Inside a winch drum's 48 mm bore, this part takes 7 N m from the motor's shaft to a brake; 3,000 are needed a year. The shaft is 14 mm round with two flats 11 mm apart and enters 21 mm from a shoulder, the datum. A cam disc lies 23.5 to 29.5 mm from there and four brake shoes at 29.5 to 74 mm, all with two opposite notches down to 15.8 mm radius. Winding in, the part must push the cam at the notch edge 32° from the notch's middle; paying out, it must swing back 40° and push all four shoes at their edges 32° on the other side. Beyond the shoes, at 74 mm, stands a 31 mm collar, with a bearing at 76 mm.

The part has to reach past the cam to the last shoe, so it is a hub with two long dogs. The hub is 46 mm across, 1 mm clear of the bore all round, and 22 mm long to cover the shaft's flats.

The notches leave 64° between the two working edges. With 40° of swing, each dog is 24° wide. It fills radii of 17 to 23 mm and ends at 70 mm, which overlaps the last shoe by 7 mm and stays short of the bearing.

At a radius of 20 mm, 7 N m is 175 N on each dog. If all of it acted at the tip, 48 mm out, a section of 6 x 8.4 mm would see about 120 MPa.

Dogs this long and thin don't press well from powder, and milling them from bar wastes most of the metal. I investment cast the part in 42CrMo4 with a round hole, then broach the flats with 0.1 mm of play.

The part in CadQuery (millimetres):

```python
"""Coupling."""

from math import cos, radians, sin
import cadquery as cq

SPINDLE_D = 14
SPINDLE_FLATS = 11
COUPLING_AT = -108
COUPLING_L = 22
COUPLING_D = 46
DOG_R = 17
DOG_ANGLE = 24
DOG_SWING = 40
CAM_DISC_T = 6
BRAKE_FLOAT = 1.5
SHOE_T = 11
SHOE_PLAY = 0.25
NOTCH_ANGLE = (DOG_ANGLE + DOG_SWING) / 2
CAM_L = 2 * SHOE_T + SHOE_PLAY
CAM_AT = COUPLING_AT + COUPLING_L + BRAKE_FLOAT
HUB_AT = CAM_AT + CAM_DISC_T + CAM_L
DOGS_END = HUB_AT + CAM_L - 4


def polar(r, angle):
    return r * cos(radians(angle)), r * sin(radians(angle))


def flatted(d, flats):
    return cq.Sketch().circle(d / 2).rect(2 * d, flats, mode="i")


def sector(r, start, end):
    """What lies outside the radius r between two angles."""
    middle = (start + end) / 2
    return (
        cq.Workplane("XY")
        .moveTo(*polar(r, start))
        .lineTo(*polar(COUPLING_D / 2, start))
        .threePointArc(polar(COUPLING_D / 2, middle), polar(COUPLING_D / 2, end))
        .lineTo(*polar(r, end))
        .threePointArc(polar(r, middle), polar(r, start))
        .close()
    )


def spindle_hole():
    return flatted(SPINDLE_D + 0.1, SPINDLE_FLATS + 0.1)


def coupling_casting():
    dog = sector(DOG_R, NOTCH_ANGLE - DOG_ANGLE, NOTCH_ANGLE - 0.1).extrude(
        DOGS_END - COUPLING_AT
    )
    return (
        cq.Workplane("XY")
        .circle(COUPLING_D / 2)
        .extrude(COUPLING_L)
        .union(dog)
        .union(dog.rotate((0, 0, 0), (0, 0, 1), 180))
    )


result = coupling_casting().cut(
    cq.Workplane("XY").placeSketch(spindle_hole()).extrude(COUPLING_L)
)
```
